Needed: 200,000 a year, two for each toy robot for children from twelve months. The arm is fixed, and ends in a hand like an open spanner.

Datum: the torso's outer face, with x outward along the arm, which rises 28° above level.

- The torso wall is 2.6 mm thick with a 12.6 mm hole, whose inner edge has a 0.45 mm chamfer that clears a fillet on the arm. Behind it, from x = −2.6 to −4.4, runs a channel 16.2 mm wide between two flat rails.
- The torso splits fore and aft through the hole's middle, so the arm can be laid in before it closes.
- The hand must stay upright and must not pull out or turn.
- 70 N straight down at the hand's middle, 26 mm out.
- Reach no further than x = 40 mm.
- No sharp edges; it will be chewed.

Across the arm, 70 N × cos 28° is 62 N. The weakest section is the first groove between the ribs, 23.5 mm from the load: about 11.3 mm across over a 6 mm bore, it sees 62 × 23.5 / 130 mm³ = 11 MPa. ABS carries that easily.

The arm is held by its shape. A 12.4 mm neck passes through the wall to a flange 18.4 mm across and 1.6 mm thick, which can't follow it out. Two flats, 16 mm apart, fit between the rails and keep the hand upright. A 0.6 mm fillet eases the corner between neck and flange.

The piece is moulded with its parting through the hand's middle. A side core runs up the shank, so that five round ribs don't become a thick lump that sinks. The hand is 19.6 mm across and 6.2 mm thick, with rounded edges.

The part in build123d (millimetres):

```python
"""Arm."""

import math
from build123d import *

DRAFT = 0.6
SLOPE = math.tan(math.radians(DRAFT))
LAP_PLAY = 0.1
ARM_D = 12.6
ARM_RIBS = 5
ARM_PITCH = 2.9
ARM_COLLAR = 2.5
HAND_AT, HAND_D, HAND_T, PALM_D, MOUTH = 26, 19.6, 6.2, 6.2, (2.4, 7)
ARM_NECK, ARM_GROOVE = 12.4, 0.4
ARM_FLANGE, ARM_FLATS, ARM_FILLET, ARM_BORE = 18.4, 16, 0.6, 6.2  # the flange inside the torso, and the core
ARM_WALL, ARM_ROOT = 2.6, 4.3  # the torso's wall at the arm, and how far the arm reaches in


def post(at, d, z0, z1, grow=-1):
    """An upright round of diameter d at z0, drafted toward z1: thinner (-1), thicker (1), twice as much (2) or not at all (0)."""
    plane = Plane(origin=(*at, z0), z_dir=(0, 0, z1 - z0))
    if not grow:
        return Solid.make_cylinder(d / 2, abs(z1 - z0), plane)
    return Solid.make_cone(d / 2, d / 2 + grow * SLOPE * abs(z1 - z0), abs(z1 - z0), plane)


def bar(x0, x1, z0, z1, y0, y1, grow=-1):
    """A block of the given section at y0, drafted toward y1."""
    extra = SLOPE * abs(y1 - y0) * (grow > 0)
    start, end = (y1, y0) if grow > 0 else (y0, y1)
    with BuildPart() as block:
        with BuildSketch(Plane(origin=((x0 + x1) / 2, start, (z0 + z1) / 2), x_dir=(1, 0, 0), z_dir=(0, end - start, 0))):
            Rectangle(abs(x1 - x0) + 2 * extra, z1 - z0 + 2 * extra)
        extrude(amount=abs(y1 - y0), taper=DRAFT * abs(grow))
    return block.part


def arm_core():
    return Rot(0, 90, 0) * post((0, 0), ARM_BORE, -ARM_ROOT - 1, ARM_COLLAR + (ARM_RIBS - 0.5) * ARM_PITCH)


root, wrist = ARM_D / 2 - 1.1, ARM_COLLAR + ARM_RIBS * ARM_PITCH
with BuildPart() as hand:
    with BuildSketch(Plane.XZ) as wrench:
        with Locations((HAND_AT, 0)):
            Circle(HAND_D / 2)
            Circle(PALM_D / 2, mode=Mode.SUBTRACT)
            Polygon((2, -MOUTH[0] / 2), (HAND_D / 2 + 0.3, -MOUTH[1] / 2), (HAND_D / 2 + 0.3, MOUTH[1] / 2), (2, MOUTH[0] / 2), align=None, mode=Mode.SUBTRACT)
        fillet([v for v in wrench.vertices() if v.X > HAND_AT and abs(v.Y) > 0.1], 0.8)
    extrude(amount=HAND_T / 2, both=True, taper=1.5)
    fillet([e for f in hand.faces().filter_by(Axis.Y) for e in f.edges()], 0.6)
with BuildPart() as flats:  # they keep the hand upright
    add([bar(-2 * ARM_ROOT, HAND_AT, -ARM_FLATS / 2, ARM_FLATS / 2, 0, s * ARM_FLANGE) for s in (-1, 1)])
with BuildPart() as arm:
    with BuildSketch() as section:
        neck, flange, face = ARM_NECK / 2, ARM_FLANGE / 2, -ARM_WALL - LAP_PLAY
        grooves = [(ARM_COLLAR + k * ARM_PITCH, root) for k in range(ARM_RIBS)]
        with BuildLine():
            Polyline(grooves[0], (ARM_COLLAR - 0.5, neck), (face, neck), (face - 0.1, flange), (0.1 - ARM_ROOT, flange), (-ARM_ROOT, 0), (wrist + 0.9, 0), (wrist, root))
            for x, r in grooves:
                ThreePointArc((x, r), (x + ARM_PITCH / 2, ARM_D / 2), (x + ARM_PITCH, r))
        make_face()
        fillet(section.vertices().sort_by_distance((face, neck))[0], ARM_FILLET)
        fillet([section.vertices().sort_by_distance(at)[0] for at in grooves], ARM_GROOVE)
    revolve(axis=Axis.X)
    add(flats.part, mode=Mode.INTERSECT)
    add(hand.part)
    add(arm_core(), mode=Mode.SUBTRACT)

result = arm.part
```
